- Plain bearing between a fixed plastic axle and a POM track wheel or roller on a pool robot. It should wear before the wheel does.
- Measured along the axle from z = 0 at the face of a 20 mm post.
- Axle: 14.8 mm across at z 0, 14.5 at z 14.6; then 10.8 mm with one flat 4.4 from the axis, narrowing to 10.5 and 4.2 at its end, z 29.9.
- Wheel: inner face at z 2.2. Its first bore is 18.6 narrowing to 18.3, up to z 17.1; the second is 15.9 narrowing to 15.6, up to z 29.7.
- Roller: the second bore only, at a lighter load.
- A disc screwed to the axle's end closes the wheel in at z 29.9.
- Worst load: 240 N across the axle, at 42 rpm.
- Water with fine sand, no grease.
- 120,000 a year, replaceable by the owner.

HDPE against POM is a pair of unlike plastics that slides well in water, and the softer, cheaper bush takes the wear. At this number it has to be a simple moulding with the bore on one core.

The bush mustn't turn, or the axle would wear instead. Its outer half therefore has a D-shaped bore over the axle's flat; the inner half is a push fit on the round neck.

Outside it follows the wheel's two bores with 0.1 mm of play a side, as two lands of about 18.4 and 15.7 mm. Together they give some 440 mm² of projected area, so 240 N makes 0.55 MPa on average.

A flange 22.4 mm across and 2 mm thick keeps the wheel at least 2 mm off the post, with 0.2 mm of play between flange and wheel. The roller runs on the outer land alone, and stops against the step between the lands. The bush ends flush with the axle at 29.9 mm, so the disc sits square on both and leaves the wheel free. The lands and the bore taper by 0.6° to leave the mould.

The model, in CadQuery:

```python
"""Wheel bush. z = 0 stands on the post. It is a push fit on the axle, and keyed by the axle's flat.
POST_X, WHEEL_X, STUB_X and STUB_END are measured from the robot's middle plane."""

from math import radians, sqrt, tan
import cadquery as cq

FINE_DRAFT = tan(radians(0.6))  # on the lands and the bore
SNUG = 0.1
WHEEL_X = 142.6
WEB = (14.9, 17.1)
POST_X = 140.4
NECK_R = 7.4
INNER_LAND_R = 9.2
BUSH_FLANGE = 2
STUB_X, STUB_END, STUB_R, STUB_FLAT, BUSH_R, END_PLAY = 155, 170.3, 5.4, 4.4, 8, 0.2


def d_section(plane, r, flat):
    """A round with one flat, which faces +x."""
    half = sqrt(r * r - flat * flat)
    return plane.moveTo(flat, half).threePointArc((-r, 0), (flat, -half)).close()


def d_prism(r, flat, start, end):
    less = abs(end - start) * FINE_DRAFT
    base = d_section(cq.Workplane("XY").workplane(offset=start), r, flat)
    return d_section(base.workplane(offset=end - start), r - less, flat - less).loft(ruled=True)


def land(r, x):
    """The radius at x, from the robot's middle plane, of a land or bore that is r at the wheels' inner face, and narrows outward by its draft."""
    return r - (x - WHEEL_X) * FINE_DRAFT


length, neck, step = STUB_END - POST_X, STUB_X - POST_X, WHEEL_X + WEB[0] - END_PLAY - POST_X
on = lambda r, z: (land(r, POST_X + z), z)
bush = (
    cq.Workplane("XZ")
    .polyline([
        (NECK_R + 0.4, 0), (INNER_LAND_R + 2, 0), (INNER_LAND_R + 2, BUSH_FLANGE),
        on(INNER_LAND_R, BUSH_FLANGE), on(INNER_LAND_R, step - 0.4), on(INNER_LAND_R - 0.4, step),
        on(BUSH_R, step), on(BUSH_R, length - 0.5), on(BUSH_R - 0.5, length), (0, length),
        (0, neck + SNUG), on(NECK_R, neck + SNUG), on(NECK_R, 0.4),
    ])
    .close()
    .revolve(360, (0, 0, 0), (0, 1, 0))
    .cut(d_prism(STUB_R, STUB_FLAT, neck, length))
)

result = bush
```
